Please design the plate that grips the drive belt of a laser cutter's head. The belt runs level behind the head, smooth back to the front. It is an HTD 3M belt, 9 mm wide, with a 3 mm pitch and 2.3 mm thick over its teeth.

A spacer block on the head supports the belt's back. Above the belt, from 5 to 20 mm over its centre line, the block has a heel that reaches 1.3 mm further to the rear than the belt's back. Your plate comes to rest on this heel.

Two M4 screws come through the block from the front, 8 mm above the belt's centre and 18 mm apart along it. They stand out 6.1 mm behind the heel.

The gantry's top is 8.5 mm below the belt's centre, and the returning belt's teeth are 17 mm behind the heel. The belt pulls with up to 44 N, in both directions. 15,000 a year.

Friction alone would let a toothed belt creep, so the plate has teeth that fill the belt's gaps. Nine of them at 3 mm pitch fit on its 28 mm length, and at 44 N each takes about 5 N.

The teeth are 0.9 mm high, and their crests rest on the block's heel. That leaves 1.3 + 0.9 = 2.2 mm for a belt of 2.3 mm, which is therefore squeezed by 0.1 mm however tight the screws are.

Only 4 mm separates the belt from the gantry below, too little for a screw. So both screws pass above the belt, and the plate reaches from 4 mm below its centre to 20 mm above.

The plate is 7 mm thick and tapped M4, which takes the full 6.1 mm of screw. No nut has to be held between the two belts.

The constant section is extruded in 6063 with its teeth, sawn to 24 mm, drilled, tapped and anodised.

The part in CadQuery (millimetres):

```python
"""X belt clamp.

X runs along the belt, Y up and Z to the front. The origin lies midway between the screws,
level with the belt's back and 8 mm above the belt's centre line; the heel is at Z = -1.3.
"""

import cadquery as cq

NOZZLE_X = -314
X_MOTOR_X = 365
BELT_PITCH = 3
BELT_BACK = 0.82
BELT_LAND = 0.38
BELT_TOOTH = 1.1
CLAMP_W, CLAMP_L, CLAMP_PITCH = 28, 24, 18  # belt clamps
BELT_GRIP = BELT_BACK + BELT_LAND + 0.1
X_CLAMP_T = 7
X_BLOCK_X = 14

SIDES = (-1, 1)
CLAMP_HOLES = [(s * CLAMP_PITCH / 2, 0) for s in SIDES]


def clamp_section(length, thick, from_pulley):
    """A clamp plate with a tooth for each gap of the belt."""
    top, floor, half = -BELT_GRIP, 0.2 - BELT_GRIP - BELT_TOOTH, length / 2
    gaps = [u for u in (from_pulley % BELT_PITCH + k * BELT_PITCH for k in range(-6, 6)) if abs(u) <= half - 1]
    teeth = [p for u in gaps for p in ((u - 0.9, floor), (u - 0.6, top), (u + 0.6, top), (u + 0.9, floor))]
    return [(-half, floor), *teeth, (half, floor), (half, top - thick), (-half, top - thick)]


X_CLAMP_SECTION = clamp_section(CLAMP_W, X_CLAMP_T, X_MOTOR_X - (NOZZLE_X + X_BLOCK_X))

clamp = (
    cq.Workplane("XZ")
    .polyline(X_CLAMP_SECTION)
    .close()
    .extrude(CLAMP_L / 2, both=True)
    .edges("|Y").edges(">Z").fillet(0.3)
    .edges("|Y").edges("<Z").fillet(0.5)
    .copyWorkplane(cq.Workplane("XY", origin=(0, 0, -BELT_GRIP)))
    .pushPoints(CLAMP_HOLES)
    .hole(4)
)

result = clamp
```
